An air circuit breaker's contacts are pulled open by two extension springs, each acting on its own crank on the pole shaft. Design the stud that takes the spring. One design serves both cranks, so we need 2,000 a year.

Measure from the crank's inner face. The crank is 4.76 mm thick with a 7 mm hole. Inboard, the spring's centre line is 10.5 mm away; its wire is 2.6 mm and its loop 13.5 mm wide inside. It pulls with 204 N when the breaker is closed and 75 N when open.

Outboard, the right-hand stud also carries a flag link, which turns on it: 6 mm hole, from 4.91 to 7.95 mm. Beyond that, its side lifts an interlock lever lying between 10.81 and 13.85 mm. A fixed plate begins at 14 mm. The stud swings 46° with the shaft, in a dry, greased mechanism.

The stud has to hold a spring on one side of the crank and serve two light levers on the other, so I made it one turned piece, 28 mm long, in 42CrMo4.

The spring end is 10 mm across with a neck 7 mm in diameter and 3.2 mm wide. The 2.6 mm wire drops into the neck and can't walk along the stud, while the 10 mm head still passes through the loop. A 10 mm shoulder seats on the crank's inner face.

The seat is knurled, 7.06 mm for the 7 mm hole, so it presses in and doesn't turn. The spring bends it most there: 204 N × 10.5 mm on a 7 mm section gives 64 MPa.

Outboard is a 5.94 mm journal. A groove for a 5 mm clip keeps the flag link on with 0.15 mm of play on each side. The journal runs on to 13.5 mm, which puts 2.7 mm of it under the interlock lever and stays 0.5 mm off the plate.

The part in OpenSCAD (millimetres):

```openscad
// Crank stud, as it stands on the right. x = 0 is the middle of the mechanism, and the crank's inner face is at x = 30. From the middle outward: the opening spring's neck, the knurled seat in the crank, and the journal for flag link and interlock.

$fn = 96;

SHEET = 3.04;
LINK_T = 4.76;
RUN = 0.06;
PRESS = 0.03;
FLOAT = 0.15;
BREAK = 0.3;
SPRING_CRANK_X = 30;
OPENING_SPRING_X = 19.5;
NECK_HALF = 1.6;
CRANK_STUD_D = 6;
STUD_HEAD_D = 10;
NECK_DEEP = 1.5;
PLATE_X = 44;
FLAG_LINK_X = SPRING_CRANK_X + LINK_T + FLOAT;

// Round work from start along the x axis, by steps of [diameter, where it ends]; both ends are chamfered.
module lathe(start, steps) {
    last = len(steps) - 1;
    ra = steps[0][0] / 2;
    rb = steps[last][0] / 2;
    end = steps[last][1];
    rotate([0, 90, 0])
        rotate_extrude()
            polygon([
                [0, start],
                [ra - BREAK, start],
                [ra, start + BREAK],
                for (i = [0 : last - 1], d = [steps[i][0], steps[i + 1][0]])
                    [d / 2, steps[i][1]],
                [rb, end - BREAK],
                [rb - BREAK, end],
                [0, end]
            ]);
}

STUD_CLIP_X = FLAG_LINK_X + SHEET + FLOAT;

journal = CRANK_STUD_D - RUN;

lathe(OPENING_SPRING_X - 4, [
    [STUD_HEAD_D, OPENING_SPRING_X - NECK_HALF],
    [STUD_HEAD_D - 2 * NECK_DEEP, OPENING_SPRING_X + NECK_HALF],
    [STUD_HEAD_D, SPRING_CRANK_X],
    [CRANK_STUD_D + 1 + 2 * PRESS, SPRING_CRANK_X + LINK_T],
    [journal, STUD_CLIP_X],
    [5, STUD_CLIP_X + 0.75],
    [journal, PLATE_X - 0.5]
]);
```
